A door closer's spindle comes out at both ends so that it suits either hand of door. The end without the arm hangs below the cover in plain sight, and this piece hides it.
Heights are from the spindle's end face, upward.
- Spindle: 10.5 mm square with corners turned to 13.8, up to 11; an M5 thread, 12 deep, in its end. It turns by half a turn.
- Fixed nut round it: 24 mm hexagon from 12, with a 29.5 mm flange from 17 to 19. Neither may be rubbed.
- Closer's body above the nut: fixed, underside at 19. It may not be rubbed either, and end float lets the spindle rise by 0.25.
- Cover: underside at 16, with a 39 mm wide opening round the spindle.
- It comes off with a hexagon key when the closer is changed to the other hand.
- No load but knocks; indoors.
- 50,000 a year.

With only looks and knocks to serve, this is an ABS moulding, painted. One M5 button screw through its floor holds it to the spindle, so it turns with the spindle and must clear the nut all round.

That sets the upper band: 34 outside with a 1.8 wall leaves 30.4 at the rim, about 0.4 clear of the flange on each side. The band rises to 18.5, through the cover's opening with 2.5 to spare, so the nut is hidden from below. Its rim stays 0.5 under the body, or 0.25 when the spindle rises. Under it the cap steps in to a cone, from 30 down to 26.

The screw's head sits in an 11 mm recess and doesn't project. A 1.8 web lies between head and spindle, as thick as the walls, to avoid sink marks. Everything widens toward the open rim or the outer face, so the mould opens along the axis and parts at the rim.

The model, in CadQuery:

```python
"""Spindle cap, open rim upward. z = 0 is its outer face; the spindle's end face is at z = 5.5."""

import cadquery as cq

AXIS_Z = 48.5
SCREW_CLEAR = 5.5
CAP_H, CAP_BAND_D, CAP_STEP, CAP_CONE_D, CAP_END_D, CAP_WALL, CAP_RECESS = 24, 34, 12, 30, 26, 1.8, 11
SPINDLE_END = 43

seat, web = AXIS_Z - SPINDLE_END, AXIS_Z - SPINDLE_END - CAP_WALL
band, cone, end, recess, w = CAP_BAND_D / 2, CAP_CONE_D / 2, CAP_END_D / 2, CAP_RECESS / 2, CAP_WALL

section = cq.Sketch().polygon([
    (SCREW_CLEAR / 2, web), (recess, web), (recess + 0.3, 0), (end, 0), (cone, CAP_STEP - 1), (band - 0.5, CAP_STEP), (band, CAP_H),
    (band - w, CAP_H), (band - 0.5 - w, CAP_STEP + 1), (cone - w, CAP_STEP - 0.2), (end - w + 0.3, w), (recess + w + 0.3, w),
    (recess + w, seat), (SCREW_CLEAR / 2, seat), (SCREW_CLEAR / 2, web),
])
for corner, radius in [((end, 0), 3), ((end - w, w), 3 - w), ((band, CAP_STEP), 1), ((recess + w, w), 0.8), ((recess, web), 0.5)]:
    section = section.reset().vertices(cq.selectors.NearestToPointSelector((*corner, 0))).fillet(radius)
section.reset()

cap = cq.Workplane("XZ").placeSketch(section).revolve(360, (0, 0, 0), (0, 1, 0))

result = cap
```
